- Carries the upper bearing of a vertical 30 mm shaft, on which the tail of a large outdoor figure swings.
- Datum: the shaft's axis, at the plate's upper face; y points to the tail.
- Bearing: a two-bolt flange unit on the upper face, 148 by 80 mm, with M14 bolts at y = ±58.5. Their heads are below. The middle of its balls, where the shaft's load acts, is 18 mm above that face.
- Support: a 50 mm square cross tube, 170 mm long, whose underside is level with the upper face. It spans y = -270 to -220. Below it, two posts stand 170 mm apart.
- Load at the bearing: 5 kN along y, from the tail's weight and a person pulling on its end, and at worst 700 N down.
- Damp, under a foam skin. 12 a year.

The plate reaches 220 mm out from its tube, so bending governs. The vertical load gives 700 N × 220 mm = 154 N m. The 5 kN pull acts 22 mm above the plate's middle and bends it the same way, by 5 kN × 22 mm = 110 N m. Together, 264 N m on a section 150 wide and 8 thick (1,600 mm³) gives 165 MPa, and the pull itself adds 4 MPa. Mild steel, which yields at 235 MPa, bears these 169 MPa. Beside the shaft hole about 58 mm of width is left (620 mm³): even with no help from the bearing's foot, the 110 N m gives 177 MPa there and the pull 11 MPa, which is still under the yield.

The root is 150 mm wide, to pass between the posts with 10 mm on each side, and laps 40 mm under the cross tube for the weld. The sides run parallel for about 90 mm and then taper toward the bearing, where less bending is left. The end stops 6 mm past the bearing's foot.

A 45 mm hole clears the shaft, and two 15.5 mm holes take the bolts. Everything is flat, so one laser cut makes it.

The model, in CadQuery:

```python
"""Tail top plate. z = 0 is its lower face, 8 mm below the brief's datum."""

import cadquery as cq

LEFT, RIGHT = 1, -1
SIDES = (RIGHT, LEFT)
TAIL_AXES = [(600, 1705), (1500, 1635), (2400, 1495)]  # the driven root, then two sprung hinges
CLEAR = {3: 3.4, 4: 4.5, 5: 5.5, 6: 6.6, 8: 9, 10: 11, 12: 13.5, 14: 15.5, 16: 17.5}
STATIONS = [355, 20, -385, -790, -1175]  # y of the truss's posts and ties
DECK = 8
UCFL206 = {"bore": 30, "bolts": 117}

front = STATIONS[0] - 15 - TAIL_AXES[0][0]

plate = (
    cq.Workplane("XY")
    .polyline([(75, front), (75, -160), (40, 80), (-40, 80), (-75, -160), (-75, front)])
    .close()
    .extrude(DECK)
)

# corners: waist, front, back
plate = plate.edges("|Z exc (<Y or >Y)").fillet(100)
plate = plate.edges("|Z and <Y").fillet(3)
plate = plate.edges("|Z and >Y").fillet(25)

# shaft and bearing bolts
result = (
    plate.faces(">Z")
    .workplane(origin=(0, 0, DECK))
    .hole(UCFL206["bore"] + 15)
    .faces(">Z")
    .workplane(origin=(0, 0, DECK))
    .pushPoints([(0, side * UCFL206["bolts"] / 2) for side in SIDES])
    .hole(CLEAR[14])
)
```
